A wheelchair's seat must swing down by itself as its patient is raised. One link on each side makes it do so.

- It ties a pivot on the front leg to a pivot on the seat, 205 mm apart.
- Each pivot is a 10 mm shoulder screw, in a flanged plain bush of 12 mm outside diameter. The shoulders are 10 mm long, and the bush flanges take 1 mm of that.
- The link turns through about 140° at the leg.
- Load: a pull of 1.3 kN, with a 100 kg patient on the seat's front edge.
- It moves in the open, near the patient's hands.
- No lubrication.
- 600 a year.

A straight pull between two pins asks for nothing more than a flat bar with round ends. It is laser cut from 5 mm 6061-T6 plate and anodised; half the shoulder's length is enough for it.

At 32 mm wide, it keeps 10 mm of metal on each side of a bush hole. The pull there gives 1,300 / (20 × 5) = 13 MPa. Strength is therefore ample, and the plate would also stand a push: it buckles sideways only at about 5 kN.

The two holes are finished to 12 mm in a jig, which also sets their 205 mm spacing. They are chamfered on both faces, so that the bushes start straight when pressed in. These bushes run dry.

There is no window in the link. One would save a few grams, but it would make an opening that passes the fixed leg, where a finger could be caught.

The link's own edge is still such a trap. As the patient is lowered, it closes past the leg's lower edge like a scissor blade, with only 1 to 4 mm between the two plates. Fingers can reach it from the seat and from outside the chair. Before the chair is made, it needs a guard that keeps them out on both sides and leaves no gap over 8 mm at any angle of the seat. A fixed plate on the patient's side would be hit by the post that joins the link to the seat. A pleated cover from the link to the leg's lower edge has too little room to fold, because the link lies over that edge when the patient sits. A finger pushed into a pleat would be caught all the same. No outline of the link helps either, since it has to cross the leg at their pivot.

No guard that works has been found, so this trap is open and the choice is the lead engineer's. One way is a pressure-sensitive strip on the leg's lower edge, which stops the lift at a touch. It must leave room for the post, which stops about 7 mm from that edge, and it must be tested. The other is to swing the seat without a link that crosses the leg. Either way, the link's round end needs care too: it comes within 17 mm of the frame's beam below it. The chair must not be made before this is settled.

The edges of the link's outline are rounded by 1 mm on both faces before anodising, because hands come near them and the laser leaves them sharp.

The part in CadQuery (millimetres):

```python
"""Seat link."""

import cadquery as cq

LEAD_IN = 0.5
SEAT_LINK = 205
LINK_WIDTH = 32
LINK_THICK = 5
EDGE_RADIUS = 1  # hands come near the outline


def reamed(plate, d, *spots):
    """Reamed holes through a plate, chamfered on both faces."""
    return (
        plate.faces(">Z")
        .workplane(origin=(0, 0, 0))
        .pushPoints(spots)
        .hole(d)
        .faces("|Z")
        .edges(cq.selectors.RadiusNthSelector(0))
        .chamfer(LEAD_IN)
    )


link = (
    cq.Workplane("XY")
    .center(SEAT_LINK / 2, 0)
    .slot2D(SEAT_LINK + LINK_WIDTH, LINK_WIDTH)
    .extrude(LINK_THICK)
    .faces("|Z")
    .edges()
    .fillet(EDGE_RADIUS)
)
link = reamed(link, 12, (0, 0), (SEAT_LINK, 0))

result = link
```
